- A fixed pivot on which an artificial hand's thumb swings about 25°.
- Datum: the outer face of the hand's aluminium plate, which is 3 mm thick with a 5.02 mm hole. A thin M5 nut goes on behind it.
- The thumb turns on a plastic bush of 5 mm bore that starts 7 mm above the plate and ends at 12 mm. Its flange, 11 mm across, faces the plate.
- An E-clip for a 4 mm groove, 0.7 mm thick, keeps the thumb on.
- The thumb's link pushes with 125 N at 12.9 mm above the plate; the pinch adds 25 N at about 10 mm.
- Inside a glove, without oil.

The thumb hangs out from one plate, so this is a cantilever, and the place to watch is where it enters the plate. There 125 × 12.9 + 25 × 10 makes about 1,860 N·mm. If the 5 mm spigot took it alone, that would be 150 MPa. Turned 42CrMo4 has ample margin.

A 9 mm body gives the nut a broad shoulder to pull against the plate, and so relieves the spigot. It is 6.9 mm tall, which leaves the bush's flange 0.1 mm free. Above it the journal is 4.97 mm, to run in the 5 mm bush.

The clip's groove is 4 mm in diameter and 0.75 mm wide. It starts at 12.1 mm, just beyond the bush, so the thumb has little end play. The spigot reaches 6.5 mm down, through the plate and the nut. Every diameter is turned about one axis.

CAD program (build123d, mm):

```python
"""Thumb post."""

from build123d import *

PIN_PLAY = 0.03
THUMB_BUSH = (5, 7, 5, 11, 1)
HAND_PLATE_T = 3
OUTER_PLATE_Y = 6.5
INDEX_Y = 17.5
POST_D = 9
POST_PIN = THUMB_BUSH[0]
POST_SPIGOT = 6.5
POST_JOURNAL = 7


def outline(points):
    """A closed face through (u, v) corners; a third number makes the way to that corner an arc of that radius."""
    with BuildSketch() as sketch:
        with BuildLine():
            for a, b in zip(points, [*points[1:], points[0]]):
                RadiusArc(a[:2], b[:2], b[2]) if len(b) > 2 else Line(a[:2], b[:2])
        make_face()
    return sketch.sketch


def half_section(outside, inside=None):
    """What a turned piece revolves: its outside and its bore as (r, z), both from the top down."""
    inside = inside or [(0, outside[0][1]), (0, outside[-1][1])]
    return Plane.XZ * outline([*outside, *inside[::-1]])


def sleeve(d, top, foot=0.0, edge=0.3):
    return [(d / 2 - edge, top), (d / 2, top - edge), (d / 2, foot + edge), (d / 2 - edge, foot)]


POST_L, POST_RUN = INDEX_Y - THUMB_BUSH[4] - 0.1 - OUTER_PLATE_Y - HAND_PLATE_T, POST_PIN - PIN_PLAY
CLIP_AT = POST_L + THUMB_BUSH[2] + 0.2
POST_OUTSIDE = [*sleeve(POST_RUN, POST_L + POST_JOURNAL)[:2], (POST_RUN / 2, CLIP_AT + 0.75), (2, CLIP_AT + 0.75), (2, CLIP_AT), (POST_RUN / 2, CLIP_AT), (POST_RUN / 2, POST_L),
                *sleeve(POST_D, POST_L), (POST_PIN / 2, 0), *sleeve(POST_PIN, 0, -POST_SPIGOT, 0.5)[2:]]

with BuildPart() as post:
    revolve(half_section(POST_OUTSIDE), Axis.Z)

result = post.part
```
